To set the angle of a prosthetic hand, the wearer's other hand turns a smooth round wrist body from click to click, and this part gives the fingers a hold; 150 are needed a year, for daily use with sweat and splashes. The body is 45 mm in diameter from z 13.85 to z 22.4, measured from the coupling's end face, with M2 threads pointing outward at 18° and 208° from the thumb side, both at z 18.9, and a screw head at 270° that must stay reachable. A click takes up to 2.2 N m, and the fixed half of the wrist, topped at z 13.8, must not be touched.

A raised edge needs ends to push against, so this is an open arc and not a full ring. It runs from 5° to 230°, which also leaves the screw at 270° free.

Powder-printed PA12 suits it: the part is light, warm to touch and needs no mould at 150 a year.

- Bore 45 mm, outside 50 mm: the 2.5 mm step is enough for a fingertip. It also sinks the countersunk M2 heads and leaves 1.3 mm of nylon under them.
- The lower edge at z 14 stays 0.2 mm above the fixed half.
- Full-height pads surround both screws, where the push enters the body. Between 32° and 170° the band is narrower, starting at z 17.5.
- A 0.6 mm chamfer runs all round the outer face, for the skin's sake: along the top edge, the lower edges of pads and band, and the upright edges at the arc's ends and at the pads' steps (32° and 170°). Fingertips push on the upright ones with about 88 N in all (2.2 N m at 25 mm), and left square these would dig into them. The chamfer leaves 1.9 mm of the 2.5 mm step flat to push on. A 2 mm dimple sits at 188°.

The model, in build123d:

```python
"""Wrist collar."""

import math
from build123d import *

BODY_D = 45
COLLAR_D, COLLAR_Z, COLLAR_PAD_Z = 50, (17.5, 22.3), 14
COLLAR_ARC, COLLAR_BAND, COLLAR_SCREWS, RING_SCREW_Z = (5, 230), (32, 170), (18, 208), 18.9
DIMPLE_D = 2
DIMPLE_DEEP = 1
COLLAR_DIMPLE_AT = 188


def rod(d, start, end):
    return Solid.make_cylinder(d / 2, math.dist(start, end), Plane(start, z_dir=Vector(end) - Vector(start)))


def turned(profile):
    """A profile of (radius, z), turned about z."""
    return Solid.revolve(Face(Wire.make_polygon([(r, 0, z) for r, z in profile])), 360, Axis.Z)


def radial(angle, r):
    return Rot(0, 0, angle) * Pos(r, 0, RING_SCREW_Z) * Rot(0, 90, 0)


COLLAR_SEATS = [radial(a, COLLAR_D / 2 - 0.1) for a in COLLAR_SCREWS]

inner, outer, top = BODY_D / 2, COLLAR_D / 2, COLLAR_Z[1]
with BuildPart() as collar:
    with BuildSketch(Plane.XZ.rotated((0, 0, COLLAR_ARC[0]))):
        Polygon((inner, COLLAR_PAD_Z), (outer, COLLAR_PAD_Z), (outer, top), (inner, top), align=None)
    revolve(axis=Axis.Z, revolution_arc=COLLAR_ARC[1] - COLLAR_ARC[0])
    with BuildSketch(Plane.XZ.rotated((0, 0, COLLAR_BAND[0]))):
        Polygon((inner - 1, 0), (outer + 1, 0), (outer + 1, COLLAR_Z[0]), (inner - 1, COLLAR_Z[0]), align=None)
    revolve(axis=Axis.Z, revolution_arc=COLLAR_BAND[1] - COLLAR_BAND[0], mode=Mode.SUBTRACT)
    chamfer(collar.faces().sort_by(SortBy.AREA)[-1].edges(), 0.6)  # all round the outer face, where fingertips push
    with Locations(*COLLAR_SEATS):
        add(turned([(0, 1), (2.3, 1), (2.3, 0.05), (1.15, -1.1), (1.15, -4), (0, -4)]), mode=Mode.SUBTRACT)
    add(radial(COLLAR_DIMPLE_AT, outer) * rod(DIMPLE_D, (0, 0, -DIMPLE_DEEP), (0, 0, 1)), mode=Mode.SUBTRACT)

result = collar.part
```
